- Links a servo's arm to an aileron's horn under the wing of a small unmanned aircraft.
- The arm and the horn lie in one plane. Each is 2 thick and has a Ø1.75 hole, with both mouths eased 0.4 at 45°; the holes are 67 apart.
- Both holes turn on the rod as the surface moves 20° each way.
- The servo gives 0.9 Nm at most on a 14 mm arm. At full travel the arm stands 26° off square, which leaves a lever of 12.5 mm, so the rod pushes or pulls with up to 72 N.
- It must not drop out through vibration, and is fitted by hand after both ends are in place.
- Open to the air on the underside; dry weather.
- Four a year, two for each aircraft.

A Z-bend at each end holds the rod without clips or threads. The eased holes let it be threaded by hand, but the rod must stand square to a horn as its bend goes through, so the second end can't go in while the arm and the horn are both fixed. The servo's arm has to come off its spline: thread the rod into the aileron's horn, then the arm onto the rod, and screw the arm back on. The wire is 1.8 mm and needs holes of 1.95 mm, which leave 0.15 mm of play. The aileron's designer is asked for that hole in the horn, and the wing's designer to have the servo's arm drilled out to match; all mouths stay eased 0.4 mm, or the bend won't pass.

Each bend crosses its hole with a 7 mm step. The two bends of 2.4 mm radius leave 2.2 mm straight, just enough for a 2 mm horn. A 6 mm tail then keeps the wire from slipping out.

The long run lies 3.5 mm beside the horns' plane, so thrust also bends it. At 72 N that is 252 Nmm, or about 440 MPa, and the rod's own bowing raises it to about 720 MPa with the servo stalled at full travel. Hard 301 spring wire is chosen for this; the stress is under half of what it breaks at. A 1.6 mm wire would fit holes of 1.75 mm, but it would bow so much further that it saw about 1,550 MPa; it breaks at about 1,750 MPa and stays bent before that. Buckling of the 1.8 mm wire as a straight strut would start at about 215 N. Being stainless, it needs no coating.

The part in build123d (millimetres):

```python
"""Aileron rod."""

from build123d import *

AILERON_ROD = 67
WIRE_D = 1.8  # for holes of 1.95; thinner wire would stay bent when the servo stalls
WIRE_STEP = 3.5
WIRE_BEND = 2.4
WIRE_TAIL = 6
X = Vector(1, 0, 0)


def wire_path(length):
    return [(-WIRE_TAIL, 0, -WIRE_STEP), (0, 0, -WIRE_STEP), (0, 0, WIRE_STEP), (length, 0, WIRE_STEP), (length, 0, -WIRE_STEP), (length + WIRE_TAIL, 0, -WIRE_STEP)]


length = AILERON_ROD

with BuildPart() as wire:
    with BuildLine():
        FilletPolyline(*wire_path(length), radius=WIRE_BEND)
    with BuildSketch(Plane(wire_path(length)[0], z_dir=X)):
        Circle(WIRE_D / 2)
    sweep()

result = wire.part
```
